A clear, hinged dust cover for a turntable hangs on its rear panel, which is the piece wanted here. Heights count from the hinge pins' axis, sideways distances from the middle.

- Stands between two side panels 492 mm apart and under a top panel 82 mm up; cemented to all three. It leans 3° forward from square to the top panel, with its inner face in line with the pins' axis; the heights at the hinges run up that face.
- Three hinges at 0 and ±218 mm. Each has a leaf 44 mm wide that lies on the panel from 9 to 30 mm high, with a plate on the other side. M3 screws clamp them, 13 mm either side of the hinge's middle and 20 mm high. A lip of the leaf lies under the panel, from 6 to 9 mm high.
- A 3 mm hexagon key must reach the hinge screws along the pins' axis.
- Load: 30 N on the cover's front edge, 404 mm away, against the hinges' stop.
- Must be clear. The side and top panels are acrylic sheet.
- 300 a year, with no mould.

The pull makes 30 × 0.404 = 12 Nm, or 4 Nm at each hinge. That goes into the panel across a leaf's width, less two screw holes: 35 mm. In 6 mm acrylic it means 6 × 4000/(35 × 6²) = 19 MPa; a 4 mm sheet would see 43 MPa, too much for acrylic beside drilled holes. So this panel is 6 mm thick.

It is laser cut from cast sheet, which gives flat edges for the cement, and annealed first so that the cement doesn't craze it.

The lower edge is 2.5 mm above the pins' axis, and a 3 mm key needs 1.7. At each hinge a notch 50 mm wide, with 3 mm corners, rises to 9 mm. It lets the leaf's lip in under the panel, so the lip carries weight and the screws mainly clamp.

The screw holes are 4.5 mm for M3, so the screws never press on the acrylic. The panel's top edge is cut at 81.8 mm. With the 3° lean its outer corner just touches the top panel, and its inner corner stays 0.3 mm below, which leaves a thin wedge for cement.

The model, in CadQuery:

```python
"""Cover back. y counts from the hinge pin."""

import cadquery as cq

CLEAR = {2.5: 2.9, 3: 3.4, 4: 4.5}
WIDTH = 532
CHEEK_T = 16
INNER = WIDTH - 2 * CHEEK_T
GLUE_GAP = 0.2
HINGE_X = (-218, 0, 218)
COVER_H = 87
COVER_T = 4
COVER_RIM = 1
COVER_WALL = COVER_H - COVER_T
BACK_T = 6
BACK_RISE = 2.5
LEAF_W = 44
LEAF_Z = (6, 30)
LEAF_LIP = 3
LEAF_SCREWS = [(-13, 20), (13, 20)]

leaf_notches = (
    cq.Workplane("XY")
    .pushPoints([(x, 0) for x in HINGE_X])
    .rect(LEAF_W + 6, 2 * (LEAF_Z[0] + LEAF_LIP))
    .extrude(BACK_T)
    .edges("|Z")
    .fillet(3)
)

result = (
    cq.Workplane("XY")
    .box(
        INNER - 2 * COVER_T,
        COVER_WALL - GLUE_GAP - COVER_RIM - BACK_RISE,
        BACK_T,
        centered=(True, False, False),
    )
    .translate((0, BACK_RISE, 0))
    .cut(leaf_notches)
    .pushPoints([(h + x, z) for h in HINGE_X for x, z in LEAF_SCREWS])
    .circle(CLEAR[4] / 2)
    .cutBlind(BACK_T)
)
```
